This is a tiny bearing at the upper end of a link inside a robot's fingertip; we need 4,000 a year.

The link is 1.52 mm thick and has a 3.00 mm reamed hole. It turns by about 95 degrees on a fixed steel pin of 1.98 mm. The pin crosses a slot in the fingertip that is 4.9 mm wide there. Taking the middle of the slot as datum, the link must stay central and never rub on the walls, and whoever assembles it should not have to measure anything.

Load across the pin: about 110 N in a normal grip, and 970 N for a moment if someone leans on the finger. Nobody will oil it after assembly.

Phosphor bronze runs well on a steel pin with little grease, and a plain round part this small is turned and reamed from bar.

The sleeve is 4.6 mm long, which leaves 0.15 mm at each wall of the slot. It therefore centres the link by itself and spreads the load: 110 / (1.98 x 4.6) = 12 MPa in a normal grip, and 107 MPa in the rare overload.

Outside it is 3.02 mm, a press fit in the link. A collar 3.6 mm across and 0.8 mm thick stands 0.76 mm from the middle, half the link's thickness. Pressed home against it, the link sits central with no measuring. The ends are chamfered to start the press.

The press closes the bore slightly, so it is reamed to 2.03 mm to stay free on the pin.

CAD program (CadQuery, mm):

```python
"""Coupler sleeve."""

import cadquery as cq

SHEET = 1.52
PIN_D = 2
PIN_PLAY = 0.03
PRESS = 0.02  # a sleeve's interference; it closes the bore by up to 0.015, and the bore is reamed PIN_PLAY over size
SLEEVE_D, SLEEVE_COLLAR_H, SLEEVE_COLLAR_T = 3, 0.3, 0.8  # a link is pressed on up to the collar
LEAD_IN = 0.3
COUPLER_SLEEVE_L = 4.6


def sleeve_section(length, diameter, bore, edge=0.15):
    r, half = diameter / 2, length / 2
    return [(bore / 2, half), (r - edge, half), (r, half - LEAD_IN), (r, LEAD_IN - half), (r - edge, -half), (bore / 2, -half)]


def collared_section(length, diameter, pin, edge):
    """A sleeve that is pressed into a link until the link stands in its middle."""
    section = sleeve_section(length, diameter + PRESS, pin + PIN_PLAY, edge)
    r, collar, face = (diameter + PRESS) / 2, diameter / 2 + SLEEVE_COLLAR_H, -SHEET / 2
    return [*section[:3], (r, face), (collar, face), (collar, face - SLEEVE_COLLAR_T), (r, face - SLEEVE_COLLAR_T), *section[3:]]


def coupler_sleeve_section():
    return collared_section(COUPLER_SLEEVE_L, SLEEVE_D, PIN_D, LEAD_IN / 2)


section = coupler_sleeve_section()

result = cq.Workplane("XZ").polyline(section).close().revolve(360, (0, 0, 0), (0, 1, 0))
```
